- Closes the hatch through which a drone's motor leads are screwed to their terminals. It comes out at each motor change and goes back.
- Datum: floor of the hatch's recess, z = 0.
- Recess: round-ended, 31.5 x 11.5 mm, 1 mm deep.
- Hatch below it: round-ended, 29 x 9 mm at z 0, 2.5 mm deep, widening downward by 3° a side.
- A flat metal lid is screwed down on the surface at z 1.
- Terminal screw heads stand below, their tops at z -5.
- Tightness IPX7; spray and dust outside, -20 to 55 °C.
- 4,000 pieces a year.

It must seal, yet come out by hand and go back, so it is a soft silicone plug with a flange.

The plug is 30.1 x 10.1 mm, 0.55 larger all round than the hatch, and seals on the hatch's walls. It reaches 3.4 mm down: 2.5 along the wall and 0.9 of chamfer, which starts it into the hole. That stays 1.6 mm above the screw heads.

The flange is 31 x 11 mm and 1.2 thick in a recess 1 mm deep. The lid squeezes it by 0.2 mm, a second seal that also holds the plug in. The 0.25 mm left round the flange lets the rubber spread, so that the lid can come down on metal. With the lid off, fingers can't grip the flange, which stands only 0.2 mm out of its recess. A blunt pick, pushed down beside the soft flange and under its edge, lifts the plug out.

The mould parts at the top of the flange.

The part in build123d (millimetres):

```python
"""Terminal seal."""

from build123d import *

BOX_Z1 = 43
PORT_W = 9
PORT_L = 26.6
DECK_Z = 46.5
HATCH_L = 29
HATCH_RECESS_DEPTH = 1
SEAL_SQUEEZE, SEAL_GRIP, SEAL_FLANGE, SEAL_FLANGE_T, SEAL_LEAD_IN = 0.55, 0.3, 1, 1.2, 0.9


def port_outline(grow=0.0, length=PORT_L):
    with BuildSketch() as port:
        SlotOverall(length + 2 * grow, PORT_W + 2 * grow, rotation=90)
    return port.sketch


depth = DECK_Z - HATCH_RECESS_DEPTH - BOX_Z1 + SEAL_LEAD_IN
holes = ()
length = HATCH_L

with BuildPart() as seal:
    extrude(port_outline(SEAL_FLANGE, length), SEAL_FLANGE_T)
    extrude(port_outline(SEAL_SQUEEZE, length), -depth)
    chamfer(seal.faces().sort_by(Axis.Z)[0].edges(), SEAL_LEAD_IN)
    for y, d in holes:
        with Locations((0, y)):
            Hole((d - SEAL_GRIP) / 2)

result = seal.part
```
